Design the three blue buttons on the belly of a toy rabbit for children from 18 months. They show through a curved ABS door, 1.8 mm thick, whose skin has a radius of 36 to 39 mm about the upright axis. Measured from the floor, the door's round holes are centred at 49, 62.7 and 76.4 mm on the midline, and are 8.8 mm across at the skin. Behind the door there is room between two ribs 16.5 mm apart, from 45 to 87 mm up, and at least 4 mm deep. A child will pick and bite at the buttons; each must stand a 90 N pull, and none may ever come off as a small part. 200,000 sets a year are needed.

A loose button is exactly the small part to avoid, so I don't fix three buttons from outside. All three stand on one strip that goes in from behind. The strip is 1.2 mm thick, curved to the door's inside, and about 11.2 mm wide, so it overlaps the 8.8 mm holes by 1.2 mm on each side. A pull draws it against the door even if the cement there fails. Only the lowest hole has no overlap under it: its edge is at 44.6 mm, below the room behind the door, and the strip starts at about 45.7 mm. That button is held by the overlap at both its sides and by the strip above it.

It is one ABS moulding in blue, so the colour can't wear off, and ABS cements well to an ABS door. It draws straight forward. The stems taper by 0.6° and clear their holes by 0.08 mm a side, which leaves no gap for a nail.

The domes stand 2.8 mm proud, on a ball radius of about 6 mm. Solid, they would sink as they cool, so each is cored from behind with a hole of about 5 mm, which leaves 2.4 mm at the crown.

CAD program (build123d, mm):

```python
"""Buttons. Three domes on one strip, which is cemented behind the door."""

import math
from functools import cache
from itertools import accumulate
from build123d import *

RIB = 1.2
DRAFT, BORE_DRAFT = 1.0, 0.6
BOND = 0.05
BODY = ((0, 30.5), (14, 31.7), (26, 36), (35, 45.3), (39, 57), (39, 66), (36.7, 76), (32.5, 86), (27.3, 95), (23, 101.5), (17, 109), (9, 113.6), (0, 115.2))
DOOR_T = 1.8
BUTTON_D, BUTTON_RISE, BUTTON_Z = 8.6, 2.8, (49, 62.7, 76.4)


def front(y):
    """A sketch plane at depth y, seen from the front: its x and y are the product's x and z."""
    return Plane.XZ.offset(-y)


def rod(x, z, y0, y1, d, draft=0.0):
    """A boss, peg or hole along y, d across at y0, narrowing toward y1."""
    at, long = Plane((x, y0, z), x_dir=(1, 0, 0), z_dir=(0, y1 - y0, 0)), abs(y1 - y0)
    return Solid.make_cone(d / 2, d / 2 - long * math.tan(math.radians(draft)), long, at) if draft else Solid.make_cylinder(d / 2, long, at)


def drawn(sketch, y0, y1, draft=DRAFT):
    """An (x, z) sketch drawn out from y0 to y1, narrowing by its draft."""
    face = sketch.faces()[0]
    face = face if face.normal_at().Z > 0 else -face
    solid = Solid.extrude(face, (0, 0, abs(y1 - y0)))
    if draft:
        solid = solid.draft([f for f in solid.faces() if abs(f.normal_at().Z) < 0.5], Plane.XY, draft)
    return (solid.mirror(Plane.XY) if y1 > y0 else solid).moved(front(y0).location)


def polygon(points, r=0.0):
    face = Face(Wire.make_polygon([Vector(*p) for p in points]))
    return face.fillet_2d(r, face.vertices()) if r else face


def block(x0, x1, z0, z1, y0, y1, draft=DRAFT, r=0.0):
    """A rib, pad or pocket along y, of this size at y0, narrowing toward y1; r rounds its corners."""
    if r:
        return drawn(polygon(((x0, z0), (x1, z0), (x1, z1), (x0, z1)), r), y0, y1, draft)
    long, wide, high = abs(y1 - y0), x1 - x0, z1 - z0
    lean = long * math.tan(math.radians(draft))
    at = Plane((x0, y0, z0)) if y1 > y0 else Plane((x1, y0, z0), x_dir=(-1, 0, 0), z_dir=(0, 0, 1))
    return Solid.make_wedge(wide, long, high, lean, lean, wide - lean, high - lean, at)


def sphere(x, y, z, r, seam=1):
    """A ball with its poles on x, and its seam toward +y or -y."""
    return Solid.make_sphere(r, Plane((x, y, z), x_dir=(0, seam, 0), z_dir=(1, 0, 0)))


def one(shape):
    return max(shape.solids(), key=lambda s: s.volume)


def pole_to_pole(points):
    run = [0, *accumulate(math.dist(a, b) for a, b in zip(points, points[1:]))]
    return Edge.make_spline([Vector(*p) for p in points], [Vector(1, 0), Vector(-1, 0)], parameters=run, scale=False)


@cache
def meridian(profile, inset=0.0):
    """Points of an outer form's outline, so far below its skin."""
    line = pole_to_pole(profile)
    spots = [(line.position_at(k / 36), line.tangent_at(k / 36)) for k in range(37)]
    return [(0 if k in (0, 36) else p.X - inset * t.Y, p.Y + inset * t.X) for k, (p, t) in enumerate(spots)]


@cache
def outline(profile, inset=0.0):
    return pole_to_pole(meridian(profile, inset))


@cache
def radius(profile, z, inset=0.0):
    line = outline(profile, inset).geom_adaptor()
    low, high = line.FirstParameter(), line.LastParameter()
    for _ in range(30):
        mid = (low + high) / 2
        low, high = (mid, high) if line.Value(mid).Y() < z else (low, mid)
    return line.Value(low).X()


@cache
def form(profile, side, inset=0.0):
    """The front (-1) or back (1) half of an outer form, so far below its skin."""
    line = outline(profile, inset)
    half = Face(Wire([line, Edge.make_line(line @ 1, line @ 0)])).rotate(Axis.X, 90)
    return Solid.revolve(half, 180, Axis((0, 0, 0), (0, 0, side)))


def button_stems(grow=0.0):
    return [rod(0, z, -25, -50, BUTTON_D + 0.3 + 2 * grow, BORE_DRAFT) for z in BUTTON_Z]


behind = DOOR_T + BOND
ball = (BUTTON_D**2 / 4 + (BUTTON_RISE - 0.5) ** 2) / (2 * (BUTTON_RISE - 0.5)) + 0.9
with BuildPart() as strip:
    add(form(BODY, -1, behind))
    add(form(BODY, -1, behind + RIB), mode=Mode.SUBTRACT)
    add(block(-5.8, 5.8, BUTTON_Z[0] - 3.4, BUTTON_Z[-1] + 5.6, -20, -45, 0.6, 2), mode=Mode.INTERSECT)
    for z, stem in zip(BUTTON_Z, button_stems()):
        slope = math.atan((radius(BODY, z + 0.5) - radius(BODY, z - 0.5)))
        sunk = (ball - BUTTON_RISE) * 0.55
        y, up = -radius(BODY, z) + (ball - BUTTON_RISE) * math.cos(slope), z + sunk * math.sin(slope)
        dome = sphere(0, y, up, ball).fuse(rod(0, up, y, -20, 2 * ball - 0.2))
        add(one((stem & dome) - form(BODY, -1, behind + RIB - 0.1)))
        add(rod(0, z, -20, -radius(BODY, z) - 0.4, BUTTON_D - 3, DRAFT), mode=Mode.SUBTRACT)  # cored

result = strip.part
```
